Behind the head of our ironworker's slide, which moves 36 mm with punch and notcher, we need a guard wall that keeps hands out. It completes a hood of 1.9 mm steel sheet.

Places are x from the machine's middle, z from the floor, y rearward.

- Hood: its rear lip ends at z 1502, from x −303 to 312, with its outer face at y 49.
- Supports, faces at y 47: M12 threads at (−154, 1345) and (154, 1286), M6 at (−281, 1376) and (−244, 1376).
- Frame: top at z 1267.
- Punch, x −278: plate passes under a stripper at z 1352, to within 3 mm of a post at x −183.
- Notcher: its die block begins at x 196 and is up to z 1328 high. Plate lies on it. The blade spans x 218 to 308 and hangs from z 1407; leave it open to view.
- Slide: at most 36 mm from the middle plane.

200 a year.

All the supports lie in one plane, so the wall is a flat piece, laser cut from 1.9 mm DC01. That matches the hood's sheet, and the two are stitch welded edge to edge at z 1502. Its inner face stands 11 mm from the thickest part of the slide.

The outline is 615 × 235 mm and leaves out only what the work needs. Left of x −186 it ends at z 1352, level with the stripper's underside, so plate slides in to the punch. In the middle it goes down to the frame's top.

At the right it stops 2 mm short of the die block, then curves back to about x 175. A plate's edge can go some 40 mm past the blade's inner end before it meets the sheet. From x 216 outward the lower edge rises to z 1407 and shows the blade. The sheet alone would leave 79 mm open above the die block, with the blade only 22 mm further in, so a clear screen on its outer face covers that opening. The hood's designer is asked for it: 5 mm polycarbonate, 140 × 120 mm, from x 172 to 312, with two upright slots 7 mm wide, from 78 to 106 mm above its lower edge. That edge can then be set from z 1330 to 1350, and is kept no more than 6 mm above the plate, or above the die block when it is bare. Over the plate, a 6 mm slot needs 10 mm to the danger behind it (ISO 13857), and the blade is 24 mm behind the screen. Below the screen, an opening up to 45 mm wide and 36 mm high would stay beside the blade's inner end, as the die block is only z 1294 high up to x 222. The die block's designer is asked to fill it with a steel block from x 174 to 222, y 50 to 62 and z 1294 to 1327, held to the die block by an M6 × 60 screw along x. The notcher must not run without screen and filler.

Holes of 13.5 and 6.6 mm take the M12 and M6 screws. The two 8 mm holes above the notcher take the screen's screws, plain M6 × 20 with hexagon heads. The heads are 4 mm high and tack welded inside, 7 mm clear of the slide, so that the screen is set by hand with wing nuts outside.

The part in OpenSCAD (millimetres):

```openscad
// Hood back. x and z are the machine's; y = 0 is the outer face, which stands 49 mm behind the machine's middle plane.

$fn = 96;

SHEET = 1.9;
CLEAR_6 = 6.6;
CLEAR_12 = 13.5;
FRAME_TOP = 1267;
STRIPPER_Z = 1352;
NOTCH_SEAT_Z = 1407;
HOOD_X = [-303, 312];
HOOD_TOP = 1538;
HOOD_SEAM = HOOD_TOP - 36;  // the rear cheek is welded on
HOOD_CHEEK = [
    [HOOD_X[0], HOOD_SEAM], [HOOD_X[0], STRIPPER_Z], [-186, STRIPPER_Z], [-186, FRAME_TOP], [194, FRAME_TOP], [194, 1303, 10],
    [173, 1326, 45], [178, 1369], [216, 1369], [216, NOTCH_SEAT_Z, 5], [HOOD_X[1], NOTCH_SEAT_Z], [HOOD_X[1], HOOD_SEAM],
];
HOOD_SCREWS = [[-281, 1376], [-244, 1376]];
HOOD_HOLES = [[249, 1432], [287, 1432]];  // for the M6 screws that carry the notcher's clear screen
HOOD_REAR_BOLTS = [[-154, 1345], [154, 1286]];  // for the M12 threads in the supports

function xy(p) = [p[0], p[1]];
function unit(v) = v / norm(v);

// Arc of radius r that rounds corner p between its neighbours a and b.
function fillet(a, p, b, r) =
    let (
        u = unit(a - p),
        v = unit(b - p),
        half = acos(u * v) / 2,
        centre = p + unit(u + v) * r / sin(half),
        spoke = p + u * r / tan(half) - centre,
        start = atan2(spoke[1], spoke[0]),
        sweep = sign(u[1] * v[0] - u[0] * v[1]) * (180 - 2 * half),
        steps = ceil($fn * abs(sweep) / 360)
    )
    [for (i = [0:steps]) centre + r * [cos(start + sweep * i / steps), sin(start + sweep * i / steps)]];

// A face through corners [x, y] or [x, y, radius].
module outline(points) {
    n = len(points);
    polygon([
        for (i = [0:n - 1])
            let (p = points[i])
            each len(p) == 3
                ? fillet(xy(points[(i + n - 1) % n]), xy(p), xy(points[(i + 1) % n]), p[2])
                : [p]
    ]);
}

module drill(mouths, diameter) {
    for (mouth = mouths)
        translate(mouth) circle(d = diameter);
}

module hood_holes(bolts) {
    drill(bolts, CLEAR_12);
    drill(HOOD_SCREWS, CLEAR_6);
    drill(HOOD_HOLES, 8);
}

rotate([90, 0, 0])
    linear_extrude(height = SHEET)
        difference() {
            outline(HOOD_CHEEK);
            hood_holes(HOOD_REAR_BOLTS);
        }
```
